Behind the nose of a towed underwater hull comes a short flooded section that continues the nose's curve. Two are made a year.

Measured aft from the joint with the nose:
- Nose: 108.1 mm outside, with a 94 mm socket 17 deep. Four M4 countersunk screws at -9, first at 45°.
- Bulkhead: 114.3 mm collar at 79. Its 103.85 mm spigot reaches forward to 63, with four M4 threads at 70, first at 45°.
- The outside follows an arc of 1,118 mm radius, tangent to the hull near the aft end.
- Foam of 78 mm diameter reaches back from the nose to 45. Fittings within 80 mm diameter fill the space behind it.
- On top, at 38, sits a flush window bonded from inside: a lozenge with corners ±48 across and ±16 along, rounded 5 and 30. It has its own vent.
- It must fill and drain in all four quarter-turn roll positions.
- About 15 N of side load comes from the nose.

The nose's screws need threads in a thin spigot that is opened often, and the wall has a large opening in it. Aluminium 6061-T6 does both jobs. It is turned from tube and anodised against fresh water.

The front spigot is 93.85 mm outside and 80 mm inside, which passes the 78 mm foam and leaves about 7 mm for the M4 threads. Behind it the bore opens through a cone to 98 mm, for room round the fittings. From 62 mm it is 104 mm, to take the bulkhead's spigot.

At the window the wall is about 7 mm thick. The rounded lozenge is milled straight through from above, so the window can be pushed up into it from inside.

Three 4 mm holes at the sides and bottom join the window's own vent, so every quarter turn has one hole on top and one below. The aft screws are countersunk to keep the outside smooth.

The part in CadQuery (millimetres):

```python
"""Band. z runs aft from the joint with the nose, and y is up."""

from math import cos, radians, sin, sqrt
import cadquery as cq


def spaced(count, first=0):
    return [first + k * 360 / count for k in range(count)]


CLEAR = {3: 3.4, 4: 4.5, 5: 5.5, 6: 6.6, 8: 9, 10: 11, 12: 14}
HULL_D = 114.3
HULL_R = HULL_D / 2
NOSE_L = 165
BAND_L = 79
SEAL_BORE, RING_BORE, NOSE_SOCKET = 104, 80, 94
SPIGOT_PLAY = 0.15
SPIGOT_L = 16
SINK_D = 9.6
SCREW_IN = 9
NOSE_SCREWS = spaced(4, 45)
VENT_D, VENTS = 4, spaced(4, 90)  # in every roll step, each flooded space has a vent on top and a drain below
TIP_R, TIP_SLOPE, CHEEK_R, CHEEK_SLOPE = 26, radians(38), 100, radians(10)
TIP_END = (TIP_R * cos(TIP_SLOPE), TIP_R * (1 - sin(TIP_SLOPE)))
CHEEK_END = (TIP_END[0] + CHEEK_R * (cos(CHEEK_SLOPE) - cos(TIP_SLOPE)), TIP_END[1] + CHEEK_R * (sin(TIP_SLOPE) - sin(CHEEK_SLOPE)))
FLANK_R = (HULL_R - CHEEK_END[0]) / (1 - cos(CHEEK_SLOPE))
FLANK_END = CHEEK_END[1] + FLANK_R * sin(CHEEK_SLOPE)


def flank(z):
    """Hull radius at z aft of the nose tip."""
    return HULL_R - FLANK_R + sqrt(FLANK_R**2 - (FLANK_END - z) ** 2)


BAND_BORE, BAND_SCREW_Z = 98, BAND_L - SCREW_IN
SPIGOT_R = (NOSE_SOCKET - SPIGOT_PLAY) / 2
SEAL_Z = BAND_L - SPIGOT_L - 1
WINDOW_Z = 38
WINDOW_DIAMOND = (48, 16)
WINDOW_RADII = (5, 30)


def half_section():
    return (
        cq.Workplane("XZ")
        .moveTo(SPIGOT_R - 0.8, -SPIGOT_L)
        .lineTo(SPIGOT_R, -SPIGOT_L + 0.8)
        .lineTo(SPIGOT_R, 0)
        .lineTo(flank(NOSE_L), 0)
        .threePointArc((flank(NOSE_L + BAND_L / 2), BAND_L / 2), (flank(NOSE_L + BAND_L), BAND_L))
        .lineTo(SEAL_BORE / 2 + 0.5, BAND_L)
        .lineTo(SEAL_BORE / 2, BAND_L - 0.5)
        .lineTo(SEAL_BORE / 2, SEAL_Z)
        .lineTo(BAND_BORE / 2, SEAL_Z)
        .lineTo(BAND_BORE / 2, 9)
        .lineTo(RING_BORE / 2, 4)
        .lineTo(RING_BORE / 2, -SPIGOT_L + 0.5)
        .lineTo(RING_BORE / 2 + 0.5, -SPIGOT_L)
        .close()
    )


def radial(tool, angles):
    """Copies of a tool on the +x side, turned to their places round the axis."""
    return [tool.rotate((0, 0, 0), (0, 0, 1), a) for a in angles]


def hole(d, depth, z, r):
    return cq.Workplane("YZ", origin=(r, 0, z)).circle(d / 2).extrude(-depth)


def radial_hole(d, depth, z, r):
    return cq.Workplane("YZ", origin=(r, 0, z)).circle(d / 2).extrude(depth, both=True)


def countersunk(z, r, wall=8):
    bore_r, sink_r = CLEAR[4] / 2, SINK_D / 2
    return (
        cq.Workplane("XZ", origin=(r, 0, z))
        .polyline([(-wall, 0), (-wall, bore_r), (bore_r - sink_r, bore_r), (0, sink_r), (wall, sink_r), (wall, 0)])
        .close()
        .revolve(360, (0, 0, 0), (1, 0, 0))
    )


def window_outline():
    across, along = WINDOW_DIAMOND
    return (
        cq.Sketch()
        .polygon([(across, 0), (0, along), (-across, 0), (0, -along), (across, 0)])
        .vertices("<X or >X")
        .fillet(WINDOW_RADII[0])
        .reset()
        .vertices("<Y or >Y")
        .fillet(WINDOW_RADII[1])
        .reset()
    )


part = half_section().revolve(360, (0, 0, 0), (0, 1, 0))
part = part.cut(cq.Workplane("XZ", origin=(0, 0, WINDOW_Z)).placeSketch(window_outline()).extrude(-HULL_D))
for tool in radial(hole(4, 9, -SCREW_IN, NOSE_SOCKET / 2), NOSE_SCREWS):
    part = part.cut(tool)
for tool in radial(countersunk(BAND_SCREW_Z, flank(NOSE_L + BAND_SCREW_Z)), NOSE_SCREWS):
    part = part.cut(tool)
for tool in radial(radial_hole(VENT_D, 9, WINDOW_Z, flank(NOSE_L + WINDOW_Z)), VENTS[1:]):  # vents and drains
    part = part.cut(tool)

result = part
```
